Show front of the lower drawer in a bathroom cabinet without handles. People pull it by its top edge, with up to 100 N and often wet hands. Heights are from the cabinet's underside, where the front begins.

- The upper drawer's front starts at 255; fingers need at least 30 mm between the two.
- The cabinet is 1,000 mm wide, and the front must stay within that when shifted by 2 mm either way.
- The countertop overhangs the front's rear face by 20 mm and should cover it.
- Behind it lies the drawer's inner front, from 33 to 178, with 8 mm holes at height 120, 135 and 405 mm either side of centre. Flange screws, 4 mm thick, reach 14 mm out of them.
- A 0.5 mm decor foil will cover the show face and all four edges.
- 3,000 a year.

Fingers and adjustment set the outline. With its foil the front is 996 × 220 mm, so it stays within the cabinet when shifted by 2 mm, and the finger gap is still 33 mm when it sits 2 mm high. The board itself is 995 × 219 mm.

It is 18 mm moisture-resistant MDF, which with its foil stays under the 20 mm overhang. The router cuts the outline, rounds the show edges to 1.5 mm for the foil and the rear edges to 1 mm for the fingers. The foil ends short of that rear rounding, so wet fingers would pull on bare MDF, and even this grade swells in time. The rear face and its rounded edges therefore get two coats of water-resistant lacquer, up to the foil's trimmed edge, before the front is fitted.

Four pilot holes, 3 mm wide and 15 mm deep, match the inner front and leave 3 mm of board, so nothing shows. A 100 N pull at the top tilts the front about the inner front's lower edge: 100 × 187 / 87 = 215 N, or 54 N per screw.

CAD program (CadQuery, mm):

```python
"""Lower front, lying on its show face; y is the height above the cabinet's underside."""

import cadquery as cq

BOARD = 16
FOIL = 0.5  # PVC decor foil over the show face and the edges; FRONT_W and LOWER_FRONT_H include it
FRONT_W = 996
FRONT_T = 18
FRONT_R = 1.5
GRIP_R = 1  # the fronts' rear edges, which the fingers pull on; lacquered, like the rear face
LOWER_FRONT_H = 220
LOWER_Z = 46
LOWER_FIX = 58
FRONT_SCREWS = (-405, -135, 135, 405)
FRONT_PILOT = (3, 15)

screw_z = LOWER_Z + BOARD + LOWER_FIX

result = (
    cq.Workplane("XY", origin=(0, FOIL, -FRONT_T))
    .box(FRONT_W - 2 * FOIL, LOWER_FRONT_H - 2 * FOIL, FRONT_T, centered=(True, False, False))
    .faces("<Z").edges().fillet(FRONT_R)
    .faces(">Z").edges().fillet(GRIP_R)
    .faces(">Z").workplane(origin=(0, 0, 0))
    .pushPoints([(x, screw_z) for x in FRONT_SCREWS])
    .hole(*FRONT_PILOT)
)
```
